A delivery robot looks ahead with a lidar that stands in a recess below its brow. This part is the peak over the lidar; it keeps rain and low sun off the window. Datum: the lidar's axis at the height of its top; x right, y forward, z up, in mm.

- Lidar: 109 across, top at z 0, held by a separate carrier.
- Recess wall: flat at y -14 between x -140 and 140, then flaring forward to the cheeks at x ±175, y 4, whose corners are rounded by 14. The lidar stands through an opening in it, which reaches x ±57 and z 5.
- The brow's top surface, which the peak must continue: z 71 at y 0, falling forward at 25 degrees, and 10 lower at x ±242. Its front edge, over the recess, is rounded by 9.
- It is fixed to the brow for good and painted with it.
- Loads are wind and a careless hand.
- 60 a year, and no money for a mould.

The peak stands out under a slope, with a hollow below it, so the brow's own sheet can't be drawn into this shape. At 60 a year I print it in ASA, which stands sunlight, and bond it on. It lies on its back in the printer, so the flat middle of the bonding face comes out true. Its lowest 4 mm there lie over the lidar's opening and take no glue.

The front edge is an arc that reaches y 80, which is 25 mm beyond the lidar, so drips fall ahead of the window. Low sun it does not keep off: the window begins 8 mm below the lidar's top, so sun lower than about 19 degrees strikes all of it. A peak that shaded it from such sun would also block its view ahead, so no shape of this part meets that need. The choice is the lead engineer's: a lidar whose data sheet allows direct sun on its window, which I advise, or a robot that doesn't drive toward low sun. The top follows the brow's surface and needs only filler at the joint, where the brow's rounded edge leaves a groove about 7 mm wide and 6 mm deep. The underside is a 310 mm radius: 1 mm above the lidar in the middle, rising to 52 mm at the ends. That 1 mm is tight, so the brow has to be set carefully over the lidar. In the middle the tip is 33 mm thick, stiff enough for a hand.

The ends are cut square at x ±170.5. Run out to the rounded cheeks, they would end in a feather edge.

CAD program (FreeCAD, mm):

```python
"""Visor. Lies aslant on its back, as on the printer's bed: z points forward, and the origin is the brief's point (0, -14, 1).
The sizes below are in the robot's own frame: y points backward, the lidar's axis is at y -352 and its top at z 1036."""

import math
import FreeCAD as App
import Part
from FreeCAD import Vector

LOCKER_FRONT = -265
BROW_HALF, CHEEK_OUTER_Y, CHEEK_INNER = 358, -301, (175, -356)
RECESS_BACK = (140, -338)
CROWN_SLOPE, CROWN_Z, CROWN_KNEE = 25, 1148, (242, 1138)
VISOR_TIP, VISOR_CORNER, VISOR_UNDER_Z, VISOR_UNDER_R = -432, (110, -420), 1037, 310
LIDAR_Y = -352
FRONT = Vector(0, -1, 0)
PLAN_Z, PLAN_HEIGHT = VISOR_UNDER_Z - 5, 120


def sin(degrees):
    return math.sin(math.radians(degrees))


def cos(degrees):
    return math.cos(math.radians(degrees))


def both_sides(right):
    """The right half of an outline, followed by its mirror image."""
    return [*right, *[(-p[0], *p[1:]) for p in reversed(right) if p[0]]]


def round_corners(solid, corner, radius):
    """Rounds the upright edges at a corner of the plan and at its mirror image."""
    x, y = corner
    edges = [e for e in solid.Edges
             if abs(abs(e.CenterOfMass.x) - x) < 0.01 and abs(e.CenterOfMass.y - y) < 0.01]
    return solid.makeFillet(radius, edges)


def crown():
    """All that lies under the top of the visor, which falls toward the front."""
    def at(x, y):
        return Vector(x, LOCKER_FRONT - y * sin(CROWN_SLOPE), CROWN_Z + y * cos(CROWN_SLOPE))

    x, y = CROWN_KNEE[0], (CROWN_KNEE[1] - CROWN_Z) * cos(CROWN_SLOPE)
    arc = Part.Arc(at(-x, y), at(0, 0), at(x, y)).toShape()
    sides = Part.makePolygon([at(x, y), at(x, -350), at(-x, -350), at(-x, y)])
    section = Part.Face(Part.Wire([arc, *sides.Edges]))
    return section.extrude(Vector(0, -cos(CROWN_SLOPE), -sin(CROWN_SLOPE)) * 300)


def brow():
    right = [RECESS_BACK, CHEEK_INNER, (BROW_HALF, CHEEK_OUTER_Y), (BROW_HALF + 1, LOCKER_FRONT + 20)]
    points = [Vector(x, y, PLAN_Z) for x, y in both_sides(right)]
    body = Part.Face(Part.makePolygon(points + points[:1])).extrude(Vector(0, 0, PLAN_HEIGHT))
    body = round_corners(body, RECESS_BACK, 25)
    return round_corners(body, CHEEK_INNER, 14)


VISOR_PLANE = App.Placement(
    Vector(0, RECESS_BACK[1], VISOR_UNDER_Z),
    App.Rotation(Vector(cos(20), 0, sin(20)), Vector(-sin(20), 0, cos(20)), FRONT, "ZXY"))

# a piece of its own, as the brow's sheet can't be drawn into it
(cx, cy), (rx, ry) = VISOR_CORNER, CHEEK_INNER
front = Part.Arc(Vector(-cx, cy, PLAN_Z), Vector(0, VISOR_TIP, PLAN_Z), Vector(cx, cy, PLAN_Z)).toShape()
back = Part.makePolygon([Vector(x, y, PLAN_Z) for x, y in both_sides([(cx, cy), (rx, ry + 3), (rx, ry + 25)])])
visor = Part.Face(Part.Wire([front, *back.Edges])).extrude(Vector(0, 0, PLAN_HEIGHT))
visor = round_corners(visor, VISOR_CORNER, 60)
visor = visor.cut(brow())
visor = visor.common(Part.makeBox(2 * rx - 9, 110, PLAN_HEIGHT, Vector(4.5 - rx, VISOR_TIP - 5, PLAN_Z)))
visor = visor.common(crown())
visor = visor.common(Part.makeCylinder(
    VISOR_UNDER_R, 300, Vector(0, LIDAR_Y - 150, VISOR_UNDER_Z + VISOR_UNDER_R), Vector(0, 1, 0)))
visor = visor.removeSplitter().Solids[0]

# the sharp upper edge at the back
back_edges = [e for e in visor.Edges if e.Length > 5 and all(v.Z > 1095 for v in e.Vertexes)]
visor = visor.makeChamfer(1, back_edges)

result = visor.transformed(VISOR_PLANE.inverse().toMatrix()).Solids[0]
Part.show(result)
```
